- One of two equal halves that hold a laser scanner on a swivelling shaft, on the roof of a driverless forklift.
- Datum: the shaft's axis and the top of its flange.
- Flange: 70 mm in diameter, four M6 threads on a 52 mm circle, at 45° to the truck's length.
- Scanner: 2.3 kg and 142 mm wide. On each side it has two M6 threads, 45 mm ahead of and behind the axis, 130 mm up. Its underside is 40 mm up.
- Two 8 mm leads arrive 48 mm from the axis and must be tied down there.
- It swings 90° each way at up to 150°/s. Allow 2 g sideways for bumps.
- The halves have to go on separately round the scanner's sides.
- 120 a year.

The scanner is held by its sides and the shaft is below it, so each half is an angle: a floor on the flange and a cheek up the side. Two equal halves, one turned round, make the cradle from a single pattern, and 2 mm stays free between them.

I laser-cut and bend it from 4 mm aluminium 5052, which takes a 5 mm inside radius and keeps the swinging mass low. The cheek's inner face is 71 mm from the axis, against the scanner's side.

The floor is 100 mm wide. Above 30 mm the cheek widens to 174 mm, to give the two scanner screws plenty of edge. At 2 g each cheek carries 23 N at 130 mm, or 3 N m, which is 11 MPa at the bend.

Two 6.6 mm holes take the flange screws, and four 5 mm holes take the ties for the leads. A narrow upright slot is cut in the cheek.

The part in build123d (millimetres):

```python
"""Scanner cradle."""

import math
from build123d import *

CRADLE_Y = 75
CRADLE_T = 4
COIL_R = 48


def cos(angle):
    return math.cos(math.radians(angle))


def sin(angle):
    return math.sin(math.radians(angle))


def tan(angle):
    return sin(angle) / cos(angle)


def polar(radius, angle, centre=(0, 0)):
    return centre[0] + radius * cos(angle), centre[1] + radius * sin(angle)


def circle(diameter, count, start=0.0, centre=(0, 0)):
    return [polar(diameter / 2, start + 360 * k / count, centre) for k in range(count)]


def grid(us, vs):
    return [(u, v) for u in us for v in vs]


def around(size, middle=0.0):
    return middle - size / 2, middle + size / 2


CRADLE_HOLES = circle(52, 4, 45)
CHEEK_HOLES = grid((-45, 45), [130])
ADD, CUT, KEEP = Mode.ADD, Mode.SUBTRACT, Mode.INTERSECT
WAYS = {"x": (1, 0, 0), "y": (0, 1, 0), "z": (0, 0, 1)}


def point(axis, level, centre):
    u, v = centre[:2]
    return Vector({"x": (level, u, v), "y": (u, level, v), "z": (u, v, level)}[axis])


def outline(corners, axis="z", level=0.0):
    """A face through corners; a third number rounds that corner."""
    spots, runs = [point(axis, level, c) for c in corners], []
    for k, (corner, here) in enumerate(zip(corners, spots)):
        if len(corner) == 2:
            runs.append([here])
            continue
        back, on = (spots[k - 1] - here).normalized(), (spots[(k + 1) % len(spots)] - here).normalized()
        half, radius = back.get_angle(on) / 2, corner[2]
        runs.append([here + back * (radius / tan(half)), here + (back + on).normalized() * (radius / sin(half) - radius), here + on * (radius / tan(half))])
    edges = []
    for run, following in zip(runs, runs[1:] + runs[:1]):
        if len(run) == 3:
            edges.append(Edge.make_three_point_arc(*run))
        if (run[-1] - following[0]).length > 1e-6:
            edges.append(Edge.make_line(run[-1], following[0]))
    return Face(Wire(edges))


def oblong(us, vs, radius=0):
    return [(u, v, radius) if radius else (u, v) for u, v in ((us[0], vs[0]), (us[1], vs[0]), (us[1], vs[1]), (us[0], vs[1]))]


def mirrored(half):
    """The corners of the right half, closed by those of the left; the first coordinate runs across."""
    return [*half, *((-c[0], *c[1:]) for c in reversed(half))]


def folded(line, thickness, radius):
    """The section of sheet that lies to the left of a line, bent to an inside radius."""
    ways = [(Vector(*b) - Vector(*a)).normalized() for a, b in zip(line, line[1:])]
    near, far = [], []
    for k, spot in enumerate(line):
        before, after = ways[max(k - 1, 0)], ways[min(k, len(ways) - 1)]
        shift = Vector(-before.Y - after.Y, before.X + after.X) * (thickness / (1 + before.dot(after)))
        left = before.cross(after).Z > 0
        bend = 0 < k < len(ways)
        near.append((*spot, *([radius + thickness * left] if bend else [])))
        far.append((spot[0] + shift.X, spot[1] + shift.Y, *([radius + thickness * (not left)] if bend else [])))
    return near + far[::-1]


def slab(axis, span, corners, mode=ADD):
    extrude(outline(corners, axis, span[0]), span[1] - span[0], dir=WAYS[axis], mode=mode)


def rounds(axis, span, diameter, centres=((0, 0),), mode=ADD):
    low, high = sorted(span)
    add([Solid.make_cylinder(diameter / 2, high - low, Plane(point(axis, low, c), z_dir=WAYS[axis])) for c in centres], mode=mode)


def holes(axis, span, diameter, centres=((0, 0),)):
    rounds(axis, span, diameter, centres, CUT)


with BuildPart() as cradle:
    slab("x", around(174), folded([(1, 0), (CRADLE_Y, 0), (CRADLE_Y, 178)], CRADLE_T, 5))
    slab("y", around(200), mirrored([(50, 0), (50, 30, 10), (87, 72, 20), (87, 178, 8)]), KEEP)
    holes("z", (0, CRADLE_T), 6.6, CRADLE_HOLES)
    holes("z", (0, CRADLE_T), 5, grid((-25, 25), around(16, COIL_R)))  # for the ties of the scanner's leads
    holes("y", around(200), 6.6, CHEEK_HOLES)
    slab("y", around(200), oblong(around(4, -16), (30, 166), 2), CUT)

result = cradle.part
```
